On a palletizing robot, a 34.5 mm cable conduit hangs in a loop between the column and the arm that rides up and down it. This part holds the loop's moving end, standing out sideways from the arm's flat steel side wall. The conduit runs vertically with its axis 172 mm from that wall. It is held by a bought clip: the clip's foot is 15 mm wide along the conduit and reaches 7 mm to either side of the conduit's axis, and its single M5 screw sits 34.5 mm nearer the wall than the axis. Weight and tugging of the loop amount to 50 N at most. The hall is dusty; 120 a year.

This is a short cantilever with one thread in it, so a length of square S235 bar is enough. It is sawn to 182 mm, tapped, welded to the arm's wall and painted with the arm.

The clip's foot ends 172 + 7 = 179 mm from the wall, and the bar carries it with 3 mm to spare. The flat face of 25.4 mm takes the 15 mm foot without letting it rock, which a round bar would.

The M5 thread lies in that face, 137.5 mm from the wall, as the clip asks. It is 12 mm deep and blind, so the far side stays closed to dust.

Stress doesn't decide the size: 50 N at 172 mm is 8.6 N m, which gives about 3 MPa in the bar.

CAD program (CadQuery, mm):

```python
"""Loop post."""

import math
import cadquery as cq

LOOP_Y = 290
ARM_WIDTH = 236
POST = 25.4
LOOP_POST_LENGTH = LOOP_Y - ARM_WIDTH / 2 + 10
CONDUIT = 34.5
CLIP_SCREW = CONDUIT  # a clip's screw stands one diameter off the conduit
PITCH = {4: 0.7, 5: 0.8, 6: 1, 8: 1.25, 10: 1.5, 12: 1.75, 16: 2, 20: 2.5}


def pilot(d, depth):
    """Diameter and depth of the drill that goes before a tap."""
    core = d - PITCH[d] + 0.01
    return round(core, 1) if core < 13 else round(2 * core) / 2, depth + 3 * PITCH[d]


def tapped(d, depth, at):
    """Cutter for a blind tapped hole that runs along -Y from a point."""
    drill, drill_depth = pilot(d, depth)
    tip = drill / 2 / math.tan(math.radians(59))
    return (
        cq.Workplane("XY", origin=at)
        .polyline([
            (0, 0),
            (d / 2, 0),
            (d / 2, -depth),
            (drill / 2, -depth),
            (drill / 2, -drill_depth),
            (0, -drill_depth - tip),
        ])
        .close()
        .revolve(360, (0, 0, 0), (0, 1, 0))
    )


LOOP_POST_TAP = tapped(5, 12, (0, POST / 2, LOOP_Y - ARM_WIDTH / 2 - CLIP_SCREW))

post = (
    cq.Workplane("XY")
    .box(POST, POST, LOOP_POST_LENGTH, centered=(True, True, False))
    .cut(LOOP_POST_TAP)
)

result = post
```
